If the software limits of a robot's shoulder fail, this part ends the travel. It stands out of the swinging upper arm, 250 mm from the shoulder's axis, and runs against a rubber-faced buffer at either end.

Measure from the flat cast face that the part stands out of. Inward, the arm is ductile iron with a yield strength of 320 MPa, and it can be bored up to 48 mm deep. An 11 mm hole from the arm's far side opens into the bore's floor; it lets the air out and takes a drift. Outward, the buffers cover the space from 24 to 60 mm. Their positions will be set to suit your diameter.

The worst push is the drive's peak torque of 17.5 kNm, so 70 kN square to the part, centred 42 mm from the face. It may come from either side. The part must never work loose, and nobody can reach it once the arm is fitted. Six a year.

The iron, not the pin, sets the diameter. The load acts 66 mm from the middle of a 48 mm bore, so the pressure at the bore's mouth is 70,000 / (50 × 48) × (1 + 6 × 66 / 48) = 270 MPa with a 50 mm pin. A 40 mm pin would give 337, above the iron's yield.

At 50 mm the pin itself bends with 70,000 × 42 / 12,270 = 240 MPa, well within quenched and tempered 42CrMo4.

It is a plain cylinder, 106 mm long: 48 in the bore and 58 outside, which covers nearly the whole buffer. With no shoulder or groove, the only notch near the arm's face, where bending peaks, is the edge of the press fit. Even if that doubles the stress, 480 MPa is below the steel's yield of 650. I turn it from bar and grind it to 50.06 mm, so it presses into a 50 mm bore and needs no screw. A 1 mm chamfer at each end starts it straight.

CAD program (CadQuery, mm):

```python
"""Shoulder stop pin. Pressed in to the floor of its bore."""

import cadquery as cq

PIN_GRIP = 0.06  # interference of the pin in its bore
STOP_BORE = (50, 48)
STOP_REACH = 58

STOP_SHANK = STOP_BORE[0] + PIN_GRIP

result = (
    cq.Workplane("XY", origin=(0, 0, -STOP_BORE[1]))
    .circle(STOP_SHANK / 2)
    .extrude(STOP_BORE[1] + STOP_REACH)
    .faces("<Z or >Z")
    .edges()
    .chamfer(1)
)
```
